The large burner of a gas hob needs its metering jet: 3.7 kW on natural gas, with about 18.5 mbar left at the jet. Allow a tolerance of 5 per cent.

It screws into an aluminium cup from above. From the cup's flat seat, the M6 × 0.75 thread goes 8.7 mm down, and the cross-drilled gas way begins 10 mm down. The mouth of the mixing tube is 12 mm above the seat, on the same axis. Air must reach the jet from all sides, so keep at least 5 mm free below that mouth.

Fitters change this part when a house switches to bottled gas. They reach it with a socket spanner through the mixing tube, whose narrowest bore is 14 mm. The cup gets hot, and the part must still unscrew after years. We need 40,000 a year.

The bore comes first. At 18.5 mbar the gas leaves at √(2 × 1,850 / 0.68) = 74 m/s. With a discharge factor of 0.8 and 37.8 MJ/m³, 3.7 kW needs 1.65 mm², which is a 1.45 mm drill.

Behind it a 3 mm bore, over four times that area, brings the gas up with little loss. It stops inside the head, so the fine hole is only about 2.5 mm long and easy to drill straight.

A 7 mm hexagon lets a small socket pass through the 14 mm tube. The head is 5 mm high, which leaves 7 mm to the tube's mouth, and its top is coned at 45° so that air flows in smoothly.

The shank is 7.5 mm long and ends 2.5 mm above the gas way. A relief under the head lets it seat flat.

One flat of the hexagon is stamped 145, the bore in hundredths of a millimetre, in figures 1.5 mm high and 0.2 mm deep. The jets of the smaller burners and those for bottled gas fit the same thread, so without a mark a fitter could mix them up and overload a burner: this jet in place of the 0.95 mm one would pass (1.45 / 0.95)² = 2.3 times the gas. The designer of the smaller jets is asked to stamp them 75 and 95 in the same way.

Free-cutting brass C360 drills cleanly and does not rust into the aluminium. The part is turned from hexagon bar, in one chucking for thread and bore.

The model, in OpenSCAD:

```openscad
// Wok injector.

$fn = 96;
eps = 0.01;

JET = [["Small", 0.75], ["Medium", 0.95], ["Wok", 1.45]];

// An outline of [radius, height], revolved about the Z axis.
module turned(points) {
    rotate_extrude() polygon(points);
}

// A drilled hole with its point, going up from z.
module drilling(z, d, depth, point = 0.3) {
    turned([[0, z - 1], [d / 2, z - 1], [d / 2, z + depth], [0, z + depth + point * d]]);
}

module hex_nut(across, bore, low, high) {
    translate([0, 0, low])
        difference() {
            cylinder(d = across / cos(30), h = high - low, $fn = 6);
            translate([0, 0, -eps]) cylinder(d = bore, h = high - low + 2 * eps);
        }
}

// M6 x 0.75 hob injector
JET_AF = 7;
JET_HEAD = 5;
JET_SHANK = 7.5;
JET_RELIEF = 1.5;
JET_BORE_D = 3;
JET_BORE_DEPTH = JET_SHANK + 2;
MARK_DEPTH = 0.2;
// 145, the wok's bore in hundredths of a millimetre: outlines of [x, height] on one flat
MARK = [
    [[-1.4, 0.9], [-1.2, 0.9], [-1.2, 2.4], [-1.4, 2.4]],
    [[-0.8, 2.4], [-0.8, 1.4], [-0.1, 1.4], [-0.1, 0.9], [0.1, 0.9], [0.1, 2.4], [-0.1, 2.4], [-0.1, 1.6], [-0.6, 1.6], [-0.6, 2.4]],
    [[0.5, 0.9], [1.4, 0.9], [1.4, 1.75], [0.7, 1.75], [0.7, 2.2], [1.4, 2.2], [1.4, 2.4], [0.5, 2.4], [0.5, 1.55], [1.2, 1.55], [1.2, 1.1], [0.5, 1.1]],
];
size = "Wok";
jet_d = [for (jet = JET) if (jet[0] == size) jet[1]][0];

module injector() {
    difference() {
        union() {
            intersection() {
                hex_nut(JET_AF, jet_d, 0, JET_HEAD);
                cylinder(r1 = 7.2, r2 = 2.2, h = JET_HEAD);
            }
            turned([
                [0, -JET_SHANK], [2.5, -JET_SHANK], [3, 0.5 - JET_SHANK], [3, -JET_RELIEF],
                [2.45, -JET_RELIEF], [2.45, eps], [0, eps],
            ]);
        }
        drilling(z = -JET_SHANK, d = JET_BORE_D, depth = JET_BORE_DEPTH);

        for (figure = MARK)
            translate([0, MARK_DEPTH - JET_AF / 2, 0])
                rotate([90, 0, 0])
                    linear_extrude(1) polygon(figure);
    }
}

injector();
```
